An air cylinder's carriage draws tray pallets out of a magazine and back by a small ball bearing, used as a roller in a notch of the pallet, and the part wanted is the finger that holds this roller, 50 a year. Measured from the back of the carriage's block, which is 12 mm thick and has a 5 mm through bore closed at the back by a flat face, the finger crosses a wall from 14 to 17 through a slot 8 high, and carries the roller from 18 to 22; the notch ends at 25.3. The roller has a 4 mm bore, is 9 across and 4 wide, with an inner ring 5.6 across, and takes up to 60 N sideways in either direction, in a dry room at 15 to 35 °C.

The finger is a stepped pin, held at one end and loaded at the other. I turn it from 303 stainless, which cuts freely and needs no plating that would change the size of the bearing seat.

The shank is 4.96 mm in diameter and 18 long. Twelve of that sit in the block, with 0.02 all round for retaining compound; the rest reaches through the wall, 1.5 clear of the slot above and below. The roller's middle is 8 from the block, so 60 N gives 60 x 8 / (π x 4.96³ / 32) = 40 MPa, a fraction of the steel's yield.

The seat is 4.005 in diameter, a light press in the roller's bore. The shank's end forms its shoulder, and at 4.96 it touches only the inner ring. Beyond the seat a groove 3.2 in diameter and 0.65 wide takes a 0.6 retaining clip, with a 1 mm tail behind it. The pin is 23.65 long and ends 1.65 short of the notch's bottom. Both ends have 0.3 chamfers to start them in their bores.

The model, in CadQuery:

```python
"""Extractor pin."""

import cadquery as cq

MID_X = 282
WALL_GAP = 372
ROLLER_CLIP = (3.2, 0.6, 7, 2.7)
CLIP_PLAY = 0.05
JOURNAL_FIT = 0.005
ROLLER = (4, 5.6, 9, 4)
TABLE_X = 79
PIN_D = 5
ROLLER_X = MID_X - WALL_GAP / 2 + 1
PIN_SHANK_D, PIN_SHANK_L = PIN_D - 0.04, ROLLER_X - TABLE_X  # set in its block with retaining compound
PIN_TAIL = 1
PIN_CHAMFER = 0.3


def clipped_journal(body, bearing, clip, tail):
    """A bearing's seat, the groove of its clip, and the tail beyond."""
    groove = clip[1] + CLIP_PLAY
    return (
        body
        .faces(">Z").workplane().circle((bearing[0] + JOURNAL_FIT) / 2).extrude(bearing[3])
        .faces(">Z").workplane().circle(clip[0] / 2).extrude(groove)
        .faces(">Z").workplane().circle((bearing[0] + JOURNAL_FIT) / 2).extrude(tail)
    )


pin = cq.Workplane("XY").circle(PIN_SHANK_D / 2).extrude(PIN_SHANK_L)
pin = clipped_journal(pin, ROLLER, ROLLER_CLIP, PIN_TAIL)
pin = pin.faces("<Z or >Z").edges().chamfer(PIN_CHAMFER)

result = pin
```
